Two barrels of a robot's wrist are open at one end, so that a drive's plugs or the wiring can be reached, and one of these parts closes each: 2,000 a year. The barrel is 74 mm outside and 67 inside with a flat end, and has two M2.5 threads 31 mm to either side of its axis, each under a recess 5.4 across and 1.6 deep. The wrist moves close to people's hands at up to 1 m/s and is splashed and wiped, so the end must have no sharp corner or standing screw head.

I make it a dome, 10 mm high, which puts no flat rim or corner where a hand may be hit. It is moulded in PC-ABS with a wall of 2.2 at the top, which thins to 1.8 toward the rim; the crown stiffens it without ribs.

The last 1.2 mm at the foot runs straight, so the edge is square and doesn't chip. This foot is a little over 73 across, just inside the barrel's 74, so the cap never overhangs the metal.

Two bosses reach down to the barrel's ears. Their pilots, nearly 5 across and 1.5 long, locate the cap in the recesses, with play for the moulding's scatter. The screws seat on 1.5 mm floors at the bottom of tapered holes, well under the dome's surface. The mouths of these holes are rounded by 0.5 mm: left plain, they would have a sharp edge, of about 60 degrees on the side toward the rim, and so miss the need for an end without sharp corners.

The part in CadQuery (millimetres):

```python
"""Wrist cap."""

import math
import cadquery as cq

OUTSIDE = 74
COVER_WALL = 2.2
COVER_LIP = 1.2
WRIST_DOME = 10
FULLNESS = 0.8
SCREW_X = 31
EAR_W = 8
COVER_PILOT = (5, 1.5)
COVER_FLOOR = 1.5
MOUTH_ROUND = 0.5  # where a screw hole breaks through the dome


def turned(profile):
    """A solid of revolution from a closed profile of (diameter, z)."""
    return cq.Workplane("XZ").polyline([(d / 2, z) for d, z in profile]).close().revolve(360, (0, 0), (0, 1))


def conic(start, corner, end, fullness):
    """An elliptic arc in XZ whose end tangents meet at the corner: a circle's arc, stretched to fit."""
    rise = math.sqrt(1 - fullness ** 2)
    arc = cq.Edge.makeThreePointArc(
        cq.Vector(fullness, 0, -rise), cq.Vector(1, 0, 0), cq.Vector(fullness, 0, rise)
    )
    rows = []
    for a, b, c in zip(start, corner, end):
        middle = (a + c) / 2
        u = (b - middle) * fullness / rise ** 2
        v = (c - a) / (2 * rise)
        rows.append((u, v, middle - fullness * u))
    (xu, xv, x0), (zu, zv, z0) = rows
    return arc.transformGeometry(cq.Matrix([[xu, 0, xv, x0], [0, 1, 0, 0], [zu, 0, zv, z0], [0, 0, 0, 1]]))


def dome(across, high, fullness, wall):
    """A crowned lid on Z = 0 over a circle."""
    radius, high = across / 2 - wall, high - wall
    crown = conic((radius, 0), (radius - 0.05 * high, high), (0, high), fullness)
    top, centre, rim = cq.Vector(0, 0, high), cq.Vector(0, 0, 0), cq.Vector(radius, 0, 0)
    half = cq.Wire.assembleEdges([crown, cq.Edge.makeLine(top, centre), cq.Edge.makeLine(centre, rim)])
    return (
        cq.Workplane("XZ")
        .newObject([half])
        .toPending()
        .revolve(360, (0, 0), (0, 1))
        .rotate((0, 0, 0), (0, 0, 1), 135)
    )


def square_lip(solid, length):
    """The solid down to a plane and straight on from there, so that a slanting wall doesn't end in a feather edge."""
    solid = solid.cut(cq.Workplane("XY").box(2 * OUTSIDE, 2 * OUTSIDE, 2 * length))
    rim = solid.faces("<Z").wires().vals()
    return solid.union(cq.Workplane("XY").newObject(rim).toPending().extrude(-length))


def at_screws(feature):
    return feature.translate((-SCREW_X, 0, 0)).union(feature.translate((SCREW_X, 0, 0)))


# drafted bosses that hang from the roof, the pilots under them, and their counterbored holes
d, length = COVER_PILOT
bosses = at_screws(turned([(0, 0), (EAR_W - 0.4, 0), (EAR_W + 0.8, 30), (0, 30)]))
pilots = at_screws(turned([(0, -length), (d - 0.2, -length), (d - 0.1, 0), (0, 0)]))
holes = at_screws(turned([(0, -length), (2.9, -length), (3, COVER_FLOOR), (5.2, COVER_FLOOR),
                          (6.3, COVER_FLOOR + 30), (0, COVER_FLOOR + 30)]))

piece = square_lip(dome(OUTSIDE, WRIST_DOME, FULLNESS, 0), COVER_LIP).cut(holes)
mouths = piece.faces(">Z").val().innerWires()  # of the holes, in the dome's outer face
piece = piece.newObject([edge for mouth in mouths for edge in mouth.Edges()]).fillet(MOUTH_ROUND)

cavity = dome(OUTSIDE, WRIST_DOME, FULLNESS, COVER_WALL).cut(bosses)
result = piece.cut(cavity).union(pilots.cut(holes))
```
